For mastering the shoulder joint, a Ø4 pin must pass from a fixed mark into the swinging arm.

Measure radii from the shoulder axis, and distances along it from the two tapped holes. The fixed side offers a small pad at radius 182 mm with two M5 threads, 10 mm deep and 18 mm apart along the circumference. The pad ends 13 mm toward the arm. Beyond it lies a reducer flange of 178 mm radius, which the mark must clear. The arm's face passes about 42 mm from the threads, and its pin hole is at radius 188 mm.

The mark carries no load beyond the pin's. Please allow for 400 pieces a year.

A plain block is enough: 32 x 46 x 12 mm, milled from 6061-T6.

It sits on the pad and reaches 38 mm toward the arm, past the end of the pad. Its flat underside stays at 182 mm radius, so it clears the reducer flange by 4 mm. About 4 mm also remains to the arm's face, which keeps the unsupported part of the pin short.

The Ø4 hole is reamed along the whole 46 mm length at half the block's height, which puts it at 188 mm radius. The long hole guides the pin square to the arm, once the block itself is set square: its screw holes leave 0.25 mm of play all round, which could turn it by 1.6°. So the screws are tightened with the arm at its calibrated zero and the pin in both holes. Two M5 clearance holes, 18 mm apart, lie on either side of it, with solid metal between.

The part in FreeCAD (millimetres):

```python
"""J2 index, the shoulder's fixed mark.

The origin lies on the underside, midway between the two screws and 182 mm from the shoulder axis. y runs toward the arm, z outward from the axis.
"""

import FreeCAD as App
import Part
from FreeCAD import Vector

CLEARANCE = {4: 4.5, 5: 5.5, 6: 6.6, 8: 9, 10: 11, 12: 13.5, 16: 17.5, 20: 22}


def clear(places, size, depth):
    return [Part.makeCylinder(CLEARANCE[size] / 2, depth, place, Vector(0, 0, -1)) for place in places]


def zero_holes(places, depth):
    """Each joint has one in both its links. The pins of the mastering gauge enter the pair only when the joint stands at zero"""
    return [Part.makeCylinder(4 / 2, depth, place, Vector(0, -1, 0)) for place in places]


J2_INDEX, J2_INDEX_SCREWS = (-16, 16, -8, 38, 12), (-9, 9)
J2_INDEX_HOLES = (clear([Vector(x, 0, J2_INDEX[4]) for x in J2_INDEX_SCREWS], 5, J2_INDEX[4] + 2)
                  + zero_holes([Vector(0, J2_INDEX[3], J2_INDEX[4] / 2)], J2_INDEX[3] - J2_INDEX[2] + 1))


def block(x0, x1, y0, y1, height, holes):
    piece = Part.makeBox(x1 - x0, y1 - y0, height, Vector(x0, y0, 0))
    return piece.cut(holes)


result = block(*J2_INDEX, J2_INDEX_HOLES)
Part.show(result)
```
